Bottles queue in three lanes on a conveyor, and each lane needs a wall on both sides: four walls a machine, 48 a year.

Measure x from the middle of the pick-up place, positive upstream, and heights from the chain. Lanes are 98 mm apart and the bottles are 92 mm across. Bottles come in at x = 1,930. Hangers hold each wall from above at x = ±1,020. Feet steady it from below at x = -1,000, -310, 380, 1,070 and 1,760, and keep its lower edge 15 mm above the chain. Two M8 rods cross all the walls at x = -751, 27 and 63 mm high, and clamp the lane ends.

A leaning bottle pushes sideways with about 10 N. The place is wet with wine, and glass rubs along the wall all day.

Bottle and pitch leave 6 mm between neighbouring bottles, and they need some play. A 4 mm wall leaves a 94 mm lane, so 2 mm.

Thinner would be roomier but too soft. Over the 690 mm between feet, 10 N bends a 60 x 4 mm bar by about 1.1 mm if it were simply supported. A 3 mm bar would give 2.4 times as much and use up nearly all the play.

So it is 60 x 4 mm flat bar in 304, which stands wine and welds to hangers and feet. It is sawn to 2,970 mm, from x = -1,045, just past the last hanger, to 1,925, just short of the inlet. One length means no joint for glass to catch on. The only machining drawn is a round nose at the inlet and two 9 mm holes for the M8 rods, 12 and 48 mm above the lower edge.

The nose is there for the glass. A bottle in the middle of its lane has only 1 mm a side to miss the upstream end, so the sharp corners of a square saw cut would scratch or chip the glass. This end therefore has a half-round nose of 2 mm radius over its full height, free of burrs.

CAD program (FreeCAD, mm):

```python
"""Lane divider. x is as in the brief; z counts from the lower edge, 15 above the chain."""

import FreeCAD as App
import Part
from FreeCAD import Vector

CLEAR = {4: 4.5, 5: 5.5, 6: 6.6, 8: 9, 10: 11, 12: 13.5, 14: 15.5, 16: 17.5}
BOTTLE_D = 92
STEM_PITCH = BOTTLE_D
DIVIDER = (4, 60)
DIVIDER_X = (-1045, 1925)
LANE_STOP_X = -7.5 * STEM_PITCH - BOTTLE_D / 2
LANE_STOP = (30, 60)

LANE_STOP_MIDDLE = LANE_STOP_X - LANE_STOP[0] / 2
LANE_STOP_ROD_Z = (12, 48)

half = DIVIDER[0] / 2
nose = DIVIDER_X[1] - DIVIDER[0] / 2

sides = Part.makePolygon([
    Vector(nose, half, 0),
    Vector(DIVIDER_X[0], half, 0),
    Vector(DIVIDER_X[0], -half, 0),
    Vector(nose, -half, 0),
])
# half-round toward the incoming glass, free of burrs
tip = Part.Arc(Vector(nose, -half, 0), Vector(DIVIDER_X[1], 0, 0), Vector(nose, half, 0)).toShape()
profile = Part.Face(Part.Wire(sides.Edges + [tip]))
bar = profile.extrude(Vector(0, 0, DIVIDER[1]))

holes = [
    Part.makeCylinder(CLEAR[8] / 2, DIVIDER[0] + 2, Vector(LANE_STOP_MIDDLE, -half - 1, z), Vector(0, 1, 0))
    for z in LANE_STOP_ROD_Z
]
bar = bar.cut(holes)

result = bar
Part.show(result)
```
